- Ties the front and rear arm on one side of a quadcopter, so that neither swings alone. The right side mirrors the left, and one part should serve both.
- Datum: centre of the aircraft, +x left, +y aft, mm. M3 screws at (125.2, -85.9) and (132.5, -91.2) in the front arm, and at (117.2, 97.0) and (123.9, 103.0) in the rear.
- Both arms' top faces are level, and the part lies on them.
- Motor leads run along each arm. Their nearest edge is 4.05 from the line through the two screws, on the arm's side.
- Opposed motor torques of 0.69 N m squeeze it with up to 12 N.
- Outdoors, dry, with vibration.
- 6,000 a year.

A 12 N squeeze over 189 mm is a buckling case, not a strength case. In 2.5 mm phenolic laminate, 8 mm wide, the strut has I = 10.4 mm⁴. With E near 7 GPa and pinned ends it buckles at about 20 N, over one and a half times the load, and its screwed feet help further. Metal would add weight for stiffness that the load doesn't ask for.

Each foot follows its own arm's angle and takes both screws, so the strut can't pivot there. The foot's inner edge is 3.7 mm from the screw line, which leaves 0.35 mm to the leads.

The middle widens to 14 mm round a 3.2 mm hole, so the section there is no weaker than the 8 mm bar. The part is flat with plain holes: routed from sheet, it turns over to fit the right side.

The part in CadQuery (millimetres):

```python
"""Strut. Drawn where it lies on the left side; turned over, it is the right one."""

import math
import cadquery as cq

SIDES = (1, -1)
CORNERS = ((-1, -1), (-1, 1), (1, 1), (1, -1))  # front right, rear right, rear left, front left
M3_HOLE = 3.2
PLATE_T = 2.5
STACK = 30.5  # standard flight stack and transmitter pattern
FRONT_SWEEP = 36  # degrees from the cross axis
REAR_SWEEP = 42
LUG_AT = 135
LUG_SCREW = 7.5
LUG_PITCH = 9
STRUT_W = 8
STRUT_NECK = 16
STRUT_FOOT = [(-8.5, -3.7, 3.5), (8.5, -3.7, 3.5), (8.5, 3.7, 3.5)]  # along and across the arm
STRUT_BOSS = [(-9, STRUT_W / 2, 4), (0, 7.5, 7), (9, STRUT_W / 2, 4)]


def arm_angle(sx, sy):
    sweep = REAR_SWEEP if sy > 0 else FRONT_SWEEP
    return math.degrees(math.atan2(sy * math.sin(math.radians(sweep)), sx * math.cos(math.radians(sweep))))


def on_arm(corner, along, across=0):
    """A place in plan: along an arm from its stack screw, and across it toward the strut."""
    (sx, sy), a = corner, math.radians(arm_angle(*corner))
    across *= -sx * sy
    return (sx * STACK / 2 + along * math.cos(a) - across * math.sin(a), sy * STACK / 2 + along * math.sin(a) + across * math.cos(a))


STRUT_SCREWS = [on_arm(c, LUG_AT + s * LUG_PITCH / 2, LUG_SCREW) for c in CORNERS for s in SIDES]


def rounded(corners, thickness):
    """A plate from corners (x, y, radius)."""
    plate = cq.Workplane("XY").polyline([c[:2] for c in corners]).close().extrude(thickness)
    for x, y, radius in corners:
        if radius:
            plate = plate.edges(cq.selectors.NearestToPointSelector((x, y, thickness / 2))).fillet(radius)
    return plate


ends = [(1, -1), (1, 1)]
front, rear = (cq.Vector(*on_arm(c, LUG_AT, LUG_SCREW)) for c in ends)
middle, aft = (front + rear) * 0.5, (rear - front).normalized()
out, half = cq.Vector(aft.y, -aft.x), (rear - front).Length / 2
edge = [(STRUT_NECK - half, STRUT_W / 2, 8), *STRUT_BOSS, (half - STRUT_NECK, STRUT_W / 2, 8)]
outer, inner = ([(*(middle + aft * s + out * (side * t)).toTuple()[:2], r) for s, t, r in edge] for side in SIDES)
front_foot, rear_foot = ([(*on_arm(c, LUG_AT + s, LUG_SCREW + t), r) for s, t, r in STRUT_FOOT] for c in ends)

holes = (
    cq.Workplane("XY")
    .pushPoints([middle.toTuple()[:2], *[p for p in STRUT_SCREWS if p[0] > 0]])
    .circle(M3_HOLE / 2)
    .extrude(PLATE_T)
)
strut = rounded(front_foot + outer + rear_foot[::-1] + inner[::-1], PLATE_T).cut(holes)

result = strut
```
